- Holds the oil-level window in the front of an aluminium filter housing.
- Datum: the housing's front face, depths inward.
- Housing: M32 x 1.5 thread to 11.5 mm, then a 30.5 mm bore to a flat face at 14.1 mm, which has a 20 mm opening.
- To be held, from front to back: slip washer 27.4 x 0.5 mm, glass 27 x 4 mm, O-ring 21 x 3.5 mm. The O-ring seals on the flat face and wants 20 to 28 % squeeze, whatever the fitter's torque.
- All three must stay in place while it is fitted.
- View: 20 mm clear. Nothing may stand out of the front face.
- Gas at 0.7 bar pushes outward with about 33 N. Oil, 60 °C.
- 2,000 a year.

The squeeze must not depend on torque, so the ring needs its own stop. A nose, 30 mm outside and 27.8 mm inside, runs 7.1 mm behind the thread and lands on the housing's flat face. Washer and glass take 4.5 mm of that, which leaves 2.6 mm for the 3.5 mm cord: 26 %. The O-ring is 28 mm across, slightly more than the pocket, so it grips and keeps glass and washer from dropping out.

The threaded part is 7 mm long and ends flush with the front. Two 3.2 mm holes on a 25 mm circle take a pin spanner. They stop about 2 mm short of the pocket.

I turn it from C360 brass bar, which cuts a clean fine thread, and nickel plate it. All diameters are concentric with the bar, so turning leaves only the two holes to drill.

CAD program (build123d, mm):

```python
"""Sight ring."""

from math import radians, tan
from build123d import *

SIGHT_D = 32
SIGHT_OPEN = 20
RING_L = 7
RING_CHAMFER = 0.9
PIN_D = 3.2
PIN_CIRCLE = 25
PIN_DEPTH = 4
NOSE_D, NOSE_BORE = 30, 27.8  # holds washer, glass and O-ring, and stops on the body
SLIP_T = 0.5
GLASS_T = 4
GLASS_SEAL_GAP = 2.6
NOSE_L = SLIP_T + GLASS_T + GLASS_SEAL_GAP
BREAK = 0.3  # on machined edges
DOWN = (Align.CENTER, Align.CENTER, Align.MAX)


def slant(angle):
    return tan(radians(angle))


def drill_point(d):
    return d / 2 * slant(31)


with BuildPart() as part:
    Cylinder(SIGHT_D / 2, RING_L, align=DOWN)
    chamfer(part.edges().filter_by(GeomType.CIRCLE), RING_CHAMFER)
    with Locations((0, 0, -RING_L)):
        Cylinder(NOSE_D / 2, NOSE_L, align=DOWN)
        Cylinder(NOSE_BORE / 2, NOSE_L, align=DOWN, mode=Mode.SUBTRACT)
    Hole(SIGHT_OPEN / 2)
    chamfer(part.edges().group_by(Axis.Z)[-1].sort_by(SortBy.RADIUS)[0], BREAK)
    chamfer(part.edges().group_by(Axis.Z)[0].sort_by(SortBy.RADIUS)[0], BREAK)
    with PolarLocations(PIN_CIRCLE / 2, 2):
        Hole(PIN_D / 2, PIN_DEPTH)
        with Locations((0, 0, -PIN_DEPTH)):
            Cone(0, PIN_D / 2, drill_point(PIN_D), align=DOWN, mode=Mode.SUBTRACT)

result = part.part
```
